Sheets of this kind, 6.55 million a year, make up the 66 mm stator of a two-phase stepper motor with 200 steps a turn, and the stack is also the motor's housing, 86 mm square. About the shaft axis, a 51 mm rotor with 50 teeth turns inside with 0.1 mm of air a side; two end bells centre on the same bore; M4 screws pass at (24, 38) and its quarter turns; and bolts with 10 mm heads pass the corners at (±34.8, ±34.8). Eight coils of 22 turns of 0.9 mm wire, wound in place by a needle over 1.8 mm of insulation, magnetise it at up to 1000 Hz, and it holds 6 N m.

At millions of sheets, stamping from insulated strip is the only candidate. M400-50A at 0.5 mm keeps the count to 132 a stack, the last being an end sheet.

Eight poles at 45° lie six and a quarter rotor pitches apart, which gives the quarter-pitch step. Each has six teeth at 7.2°, with gaps 1.95 mm wide at the bore and 1.2 deep. The poles are 8 mm wide. Half of a pole's flux goes each way round, so a yoke of 4.7 mm, and 4.5 at the corner gutters, is enough. Slot mouths of 2.75 mm let the winding needle in.

The gutters clear the bolt heads and leave eight ridges. Four carry the 4.5 mm screw holes, with 3.3 mm of iron left to the slot. The other four carry half-sheared pegs, 3 mm square and 0.25 high, which grip the next sheet by 0.02 mm and hold the stack without a weld.

The model, in CadQuery:

```python
"""Stator lamination."""

import math
import cadquery as cq

FRAME = 86
RIDGE, RIDGE_R, GUTTER_R = 28.5, 3.5, 6
TIE_AT = (24, 38)
TIE_HOLE = 4.5
SHEET = 0.5
POLES, POLE_TEETH, TEETH = 8, 6, 50
TOOTH_ANGLE, POLE_ANGLE = 360 / TEETH, 360 / POLES
ROTOR_D, AIR_GAP = 51, 0.1
BORE = ROTOR_D + 2 * AIR_GAP
GAP_W, GAP_ROOT, GAP_DEPTH = 1.95, 1.3, 1.2  # tooth roots without the punch's corner radius
YOKE, POLE_W, SHOE_BACK, SLOT_MOUTH = 38.3, 8, 27.8, 2.75
PEG_W = 3
PEG_H = 0.25
PEG_GRIP = 0.02


def tan(angle):
    return math.tan(math.radians(angle))


def turned(point, angle):
    c, s = math.cos(math.radians(angle)), math.sin(math.radians(angle))
    return point[0] * c - point[1] * s, point[0] * s + point[1] * c


def tie_places(hand=1):
    """The four tie screws stand in a pinwheel; hand -1 is the same seen from the rear, or the four free ridges."""
    return [turned((hand * TIE_AT[0], TIE_AT[1]), 90 * k) for k in range(4)]


STATOR_GAPS = [p * POLE_ANGLE + (k - (POLE_TEETH - 2) / 2) * TOOTH_ANGLE for p in range(POLES) for k in range(POLE_TEETH - 1)]


def body():
    """The square with a gutter at each corner."""
    wide = cq.Workplane("XY").rect(FRAME, 2 * RIDGE).extrude(SHEET).edges("|Z").fillet(RIDGE_R)
    tall = cq.Workplane("XY").rect(2 * RIDGE, FRAME).extrude(SHEET).edges("|Z").fillet(RIDGE_R)
    reach = RIDGE + 1
    gutters = cq.selectors.BoxSelector((-reach, -reach, -1), (reach, reach, SHEET + 1))
    return wide.union(tall).edges("|Z").edges(gutters).fillet(GUTTER_R)


def across_slot(points):
    """Points on one side of a winding slot, followed by their mirror images on the other."""
    return points + [turned((x, -y), POLE_ANGLE) for x, y in points[-2::-1]]


def on_shoe(y):
    """The point at y on the back of a pole's shoe, which lies square to the slot."""
    x, rise = turned((SHOE_BACK, 0), POLE_ANGLE / 2)
    return x + (rise - y) * tan(POLE_ANGLE / 2), y


def slot_corners():
    """A winding slot, from its mouth round to its mouth."""
    side = POLE_W / 2
    return across_slot([
        turned((BORE / 2 - 1, -SLOT_MOUTH / 2), POLE_ANGLE / 2),
        turned((SHOE_BACK, -SLOT_MOUTH / 2), POLE_ANGLE / 2),
        on_shoe(side),
        (YOKE, side),
        (YOKE, YOKE * tan(POLE_ANGLE / 2)),
    ])


def tooth_gap(radius):
    """The gap between two teeth at that radius, cut outward."""
    root, mouth, flare = radius + GAP_DEPTH, radius - GAP_DEPTH / 4, (GAP_W - GAP_ROOT) / 8
    return [(mouth, -GAP_W / 2 - flare), (root, -GAP_ROOT / 2), (root, GAP_ROOT / 2), (mouth, GAP_W / 2 + flare)]


def punches(corners, angles):
    """The same polygon turned to each angle about the axis, as thick as the sheet."""
    wires = cq.Workplane("XY")
    for angle in angles:
        wires = wires.polyline([turned(point, angle) for point in corners]).close()
    return wires.extrude(SHEET)


pegs = tie_places(-1)

sheet = (
    body()
    .cut(cq.Workplane("XY").circle(BORE / 2).extrude(SHEET))
    .cut(punches(slot_corners(), [k * POLE_ANGLE for k in range(POLES)]))
    .cut(punches(tooth_gap(BORE / 2), STATOR_GAPS))
    .cut(cq.Workplane("XY").pushPoints(tie_places()).circle(TIE_HOLE / 2).extrude(SHEET))
    .cut(cq.Workplane("XY").pushPoints(pegs).rect(PEG_W, PEG_W).extrude(PEG_H))
    .union(
        cq.Workplane("XY", origin=(0, 0, SHEET))
        .pushPoints(pegs)
        .rect(PEG_W + PEG_GRIP, PEG_W + PEG_GRIP)
        .extrude(PEG_H)
    )
)

result = sheet
```
